The last reducer of a welding robot's wrist needs a front housing that holds a seal and keeps spatter off it. 300 a year.

Zero is the front face of the reducer's fixed case; forward is positive. The case is 62 mm across and 27 mm long. Four screw holes for M4 run through it on a 54 mm circle, the first at 30°, into threads in the collar behind. The collar's front face is at -35, 86 mm across; from it a 62 mm boss reaches forward to the back of the case at -27. The reducer's output, 36 mm across, stands 1 mm proud.

The turning tool flange has a 30 mm neck from +1 and a 50 mm rim from +18 to +29. A 30 x 42 x 7 seal runs on the neck.

The tool's weight goes through the reducer's own bearing, not through this housing. The drive's peak is 23 N m.

All its fits are round and on one axis, so it is turned from 6061-T6 bar, its screw holes are drilled and counterbored, and only its zero mark is milled.

A 62 mm bore slips over the reducer, and an inner step bears on the case's front face. The back edge stops 0.3 mm short of the collar. The screws therefore clamp the reducer and not the nose's rim. Four M4 hold about 4 x 4 kN x 0.15 x 27 mm = 65 N m against 23.

Their heads sit in 8 mm counterbores, closed to the outside, on 11 mm of metal. The seal's 42 mm seat lies between +10 and +17. In front of it a 52 mm recess surrounds the back of the tool flange's rim with 1 mm to spare, to keep spatter off the seal. The recess's wall begins at 26 mm from the axis. Open notches for the screw heads, 9 mm wide, would reach in to 22.8 mm and cut through it, and spatter could fly through them and the 1 mm gap behind the rim straight onto the seal. The counterbores open into the recess too, from 23 mm, but reach out only to 31 mm. A 62 mm front would leave no wall there; this one is 66 mm across and leaves 2 mm. A drop that just clears this wall and the rim's back edge lands about 23 mm from the axis, 2 mm outside the seal.

Outside, the nose tapers from 72 to 66 mm. A notch in its front marks the joint's zero.

The part in build123d (millimetres):

```python
"""Wrist nose. z points forward along the axis; the front face of the reducer's case, the brief's zero, is at z = 169."""

import math
from typing import NamedTuple
from build123d import *

WRIST_LENGTH = 198
STOCK = 3
LEAD_IN = 0.5
CLEAR = {3: 3.4, 4: 4.5, 5: 5.5, 6: 6.6, 8: 9, 10: 11, 12: 13.5, 16: 18}
COUNTERBORE = {3: 6.5, 4: 8, 5: 10, 6: 11, 8: 14, 10: 17.5, 16: 34}
DRILL_POINT = 140
MARK_W, MARK_DEEP = 3.5, 1.5  # the notches by which each joint is set to zero


class Ring(NamedTuple):
    """A circle of screws."""
    pcd: float
    count: int
    size: int
    start: float = 0

    def at(self, u=0, v=0):
        return [polar(self.pcd / 2, self.start + k * 360 / self.count, u, v) for k in range(self.count)]


class StrainWave(NamedTuple):
    """Strain-wave unit with its crossed roller bearing; heights count from the input side."""
    size: int
    flange_d: float
    flange: float
    body_d: float
    body: float
    output_d: float
    length: float
    wave_d: float
    case_screws: Ring
    output_screws: Ring
    grams: int


J6_GEAR = StrainWave(17, 62, 10, 62, 27, 36, 28, 28, Ring(54, 4, 4, 30), Ring(16.5, 4, 4, 45), 460)
WRIST_FACE = 126
COLLAR_T = 8
J6_X = 142
NOSE_D, NOSE_END, NOSE_SCREW_X, FLANGE_SEAL = (72, 66), 191, 180, (30, 42, 7)  # the front leaves 2 mm of wall outside the screws' counterbores
TOOL_D = 50
TOOL_T = 11


def top(z=0):
    return Plane((0, 0, z), (1, 0, 0), (0, 0, 1))


def spots(plane, points):
    """Points are (x, y), (x, z) or (y, z), from whichever side the plane is seen."""
    way = math.copysign(1, sum(plane.y_dir))
    return [(u, way * v) for u, v in points]


def centred(plane, point):
    return Plane(plane.from_local_coords(spots(plane, [point])[0]), plane.x_dir, plane.z_dir)


def polar(radius, angle, u=0, v=0):
    return u + radius * math.cos(math.radians(angle)), v + radius * math.sin(math.radians(angle))


def span(us, vs, grow=0):
    return [(us[0] - grow, vs[0] - grow), (us[1] + grow, vs[0] - grow), (us[1] + grow, vs[1] + grow), (us[0] - grow, vs[1] + grow)]


def outline(plane, corners, radius=0):
    points = spots(plane, corners)
    if sum(a[0] * b[1] - a[1] * b[0] for a, b in zip(points, points[1:] + points[:1])) < 0:
        points.reverse()
    with BuildSketch(plane) as sketch:
        Polygon(*points, align=None)
        if radius:
            fillet(sketch.vertices(), radius)
    return sketch.sketch


def pad(plane, corners, height, radius=0, draft=0, mode=Mode.ADD):
    extrude(outline(plane, corners, radius), height, dir=plane.z_dir, taper=draft, mode=mode)


def broken(profile):
    """A profile of (diameter, height) or (diameter, height, chamfer), with its chamfers drawn out."""
    points = []
    for before, (d, z, *size), after in zip(profile[-1:] + profile[:-1], profile, profile[1:] + profile[:1]):
        for other in (before, after) if size else ():
            share = size[0] / math.hypot((other[0] - d) / 2, other[1] - z)
            points.append((d + (other[0] - d) * share, z + (other[1] - z) * share))
        points += [] if size else [(d, z)]
    return points


def turned(profile, plane=Plane.XY, at=(0, 0), mode=Mode.ADD):
    """Revolves a closed profile about the plane's normal."""
    plane = centred(plane, at)
    with BuildSketch(Plane(plane.origin, plane.x_dir, -plane.y_dir)) as sketch:
        Polygon(*[(d / 2, z) for d, z in broken(profile)], align=None)
    revolve(sketch.sketch, Axis(plane.origin, plane.z_dir), mode=mode)


class Seat(NamedTuple):
    """A milled face or pocket: all that stands on the plane within the outline is cut away."""
    name: str
    plane: Plane
    corners: list
    height: float = STOCK + 1
    radius: float = 0
    fit: bool = False  # its flanks are finished to size


class Bore(NamedTuple):
    """A round seat below the plane."""
    name: str
    plane: Plane
    d: float
    depth: float
    at: tuple = (0, 0)
    fit: bool = False  # H7, with a lead-in
    island: float = 0  # the diameter that is left standing in its middle


class Holes(NamedTuple):
    """Drilled holes below the plane, with a thread or a counterbore (diameter, height above the plane)."""
    name: str
    plane: Plane
    at: list
    d: float
    depth: float
    thread: tuple = ()  # size, pitch, length
    counterbore: tuple = ()
    reamed: bool = False
    countersink: float = 0


def cleared(name, plane, at, size, grip, sunk=0, seat_d=0):
    """Clearance holes for screws whose heads bear on the plane."""
    return Holes(name, plane, at, CLEAR[size], grip + 0.5, counterbore=(seat_d or COUNTERBORE[size], sunk) if sunk else ())


def zero_mark(plane, at, angle, radii, height):
    """A notch that points at a joint's axis. The notches of its two links stand in line at the joint's zero."""
    return Seat("zero mark", plane, [polar(side, angle + 90, *polar(r, angle, *at)) for r, side in span(radii, (-MARK_W / 2, MARK_W / 2))], height, MARK_W / 2 - 0.05)


def point_length(d):
    return d / 2 / math.tan(math.radians(DRILL_POINT / 2))


def machine(features):
    """Cuts the features from the piece that is being built."""
    for f in features:
        if isinstance(f, Seat):
            pad(f.plane, f.corners, f.height, f.radius, mode=Mode.SUBTRACT)
        elif isinstance(f, Bore):
            mouth = [(f.d, -LEAD_IN), (f.d + 2 * LEAD_IN, 0)] if f.fit else [(f.d, 0)]
            turned([(f.island, -f.depth), (f.d, -f.depth), *mouth, (f.island, 0)], f.plane, f.at, Mode.SUBTRACT)
        else:
            profile = [(0, -f.depth - point_length(f.d)), (f.d, -f.depth)]
            profile += [(f.d, -f.thread[2]), (f.thread[0], -f.thread[2]), (f.thread[0], 0)] if f.thread else [(f.d, (f.d - f.countersink) / 2), (f.countersink, 0)] if f.countersink else [(f.d, 0)]
            profile += [(f.counterbore[0], 0), f.counterbore, (0, f.counterbore[1])] if f.counterbore else [(0, 0)]
            with BuildPart(mode=Mode.PRIVATE) as hole:
                turned(profile)
            add([centred(f.plane, p).location * hole.part for p in f.at], mode=Mode.SUBTRACT)


COLLAR_FRONT = WRIST_FACE + COLLAR_T
J6_CASE_END = J6_X + J6_GEAR.body
SEAL_FRONT = WRIST_LENGTH - TOOL_T - 1
WRIST_NOSE = [(J6_GEAR.output_d + 2, J6_CASE_END), (J6_GEAR.body_d, J6_CASE_END), (J6_GEAR.body_d, COLLAR_FRONT + 0.3, LEAD_IN), (NOSE_D[0], COLLAR_FRONT + 0.3, LEAD_IN),
              (NOSE_D[0], COLLAR_FRONT + 10), (NOSE_D[1], NOSE_END, 1), (TOOL_D + 2, NOSE_END, LEAD_IN), (TOOL_D + 2, SEAL_FRONT), (FLANGE_SEAL[1], SEAL_FRONT, LEAD_IN),
              (FLANGE_SEAL[1], SEAL_FRONT - FLANGE_SEAL[2]), (J6_GEAR.output_d + 2, SEAL_FRONT - FLANGE_SEAL[2])]
WRIST_NOSE_CUTS = [cleared("reducer screws", top(NOSE_SCREW_X), J6_GEAR.case_screws.at(), 4, NOSE_SCREW_X - J6_CASE_END, NOSE_END - NOSE_SCREW_X),
                   zero_mark(top(NOSE_END - MARK_DEEP), (0, 0), 90, (TOOL_D / 2 - 2, NOSE_D[1] / 2 + 3), MARK_DEEP)]
profile = WRIST_NOSE
features = WRIST_NOSE_CUTS

with BuildPart() as piece:
    turned(profile)
    machine(features)

result = piece.part
```
